A servo motor (23 N·m peak, 3,000 rpm) turns a robot's tool flange through a pair of spur gears running in grease, and this is the gear on the motor's shaft. The shaft is 22 mm in diameter and ends 40 mm below the motor's face, with a 6 mm key whose top is 13.5 mm from the axis and an M6 thread 22 deep in its end; the mating gear has 81 teeth of module 2 at 20°, lies 45 to 65 mm below the same face, and its axis is 110 mm away. The pocket round the pinion is 90 mm across and 70 deep from that face, the pair should have about 0.24 mm of backlash, and we need 300 a year.

The centre distance fixes the teeth: 2 × 110 / 2 − 81 = 29. They are 22 mm wide, 1 mm more at each end than the mate, so that small errors in height cost no contact.

The mate lies below the end of the shaft, so the pinion hangs from it. A 40 mm neck takes the shaft in a socket 32 mm deep with a keyway, and the toothed part follows underneath. An M6 screw from below draws it up, with its head in a recess 13 mm deep. The neck is narrower than the tooth roots, so the hob runs out freely. The keyway needs a run-out too, since a slotting tool cannot end its stroke in solid metal at the bottom of a blind socket. So the socket has a groove at its floor, 29 mm across and 5 mm wide, which clears the keyway's corners, 28.2 mm across, and leaves 5.5 mm of wall in the neck.

At peak torque the tooth force is 23 / 0.029 = 793 N, and the bending stress over the 20 mm in mesh is 793 / (20 × 2 × 0.36) = 55 MPa. Wear at 3,000 rpm matters more than strength, hence hobbed and case-hardened 16MnCr5. The teeth are thinned by 0.12 mm, half of the backlash.

The part in CadQuery (millimetres):

```python
"""Wrist pinion. It turns about z; the motor's face lies at z = -95, and the shaft points down from it."""

import math
import cadquery as cq

LEAD_IN = 0.8
SLIP = 0.06
SHAFT, SHAFT_L, KEY, KEY_TOP = 22, 40, 6, 13.5
MODULE, TEETH, LOW, HIGH = 2, 29, -161, -139  # a spur gear; low and high are the heights of the ends of its teeth
BACKLASH = 0.12
WRIST_MOTOR_Z = -95
KEYWAY_GROOVE = (29, 5)  # at the socket's floor, where the slotting tool runs out: across, wide

WRIST_PINION_TOP, WRIST_PINION_SEAT, WRIST_PINION_SCREW = WRIST_MOTOR_Z - 8, WRIST_MOTOR_Z - SHAFT_L, LOW + 13


def polar(r, degrees):
    return r * math.cos(math.radians(degrees)), r * math.sin(math.radians(degrees))


def tooth_gaps():
    """The gaps of a 20 degree involute wheel as solids; a tooth stands on +x."""
    pitch, involute = MODULE * TEETH / 2, lambda a: math.tan(a) - a
    base, root, tip = pitch * math.cos(math.radians(20)), pitch - 1.25 * MODULE, pitch + 1.1 * MODULE
    half = lambda r: math.degrees((math.pi * MODULE + 2 * BACKLASH) / (4 * pitch) - involute(math.radians(20)) + involute(math.acos(min(base / r, 1))))
    radii = [max(base, root) + (tip - max(base, root)) * (k / 4) ** 1.3 for k in range(5)]
    flanks = [[polar(r, side * half(r)) for r in radii] for side in (-1, 1)]
    feet = [polar(root, side * half(root)) for side in (-1, 1)]
    gap = (
        cq.Workplane("XY", origin=(0, 0, LOW - 1))
        .moveTo(*feet[0])
        .lineTo(*flanks[0][0])
        .spline(flanks[0][1:], includeCurrent=True)
        .lineTo(*flanks[1][-1])
        .spline(flanks[1][-2::-1], includeCurrent=True)
        .lineTo(*feet[1])
        .close()
        .extrude(HIGH - LOW + 2)
    )
    axis = cq.Vector(0, 0, 0), cq.Vector(0, 0, 1)
    return gap.newObject([gap.val().rotate(*axis, (k + 0.5) * 360 / TEETH) for k in range(TEETH)])


def keyway(z0, z1):
    return cq.Workplane("XY", origin=(0, 0, z0)).box(KEY_TOP + 0.3, KEY, z1 - z0, centered=(False, True, False))


def wrist_pinion_profile():
    tip_r, socket = MODULE * (TEETH + 2) / 2, (SHAFT + SLIP) / 2
    outside = [
        (tip_r - 0.8, LOW),
        (tip_r, LOW + 0.8),
        (tip_r, HIGH - 0.8),
        (tip_r - 0.8, HIGH),
        (20, HIGH),
        (20, WRIST_PINION_TOP - 1),
        (19, WRIST_PINION_TOP),
    ]
    mouth = [(socket + LEAD_IN, WRIST_PINION_TOP), (socket, WRIST_PINION_TOP - LEAD_IN)]
    across, wide = KEYWAY_GROOVE
    groove = [(socket, WRIST_PINION_SEAT + wide), (across / 2, WRIST_PINION_SEAT + wide), (across / 2, WRIST_PINION_SEAT)]
    return [(5.5, LOW), *outside, *mouth, *groove, (3.3, WRIST_PINION_SEAT), (3.3, WRIST_PINION_SCREW), (5.5, WRIST_PINION_SCREW)]


profile = wrist_pinion_profile()
key = keyway(WRIST_PINION_SEAT + 3, WRIST_PINION_TOP + 1)

gear = (
    cq.Workplane("XZ")
    .polyline(profile)
    .close()
    .revolve(360, (0, 0, 0), (0, 1, 0))
    .cut(tooth_gaps())
    .cut(key)
)

result = gear
```
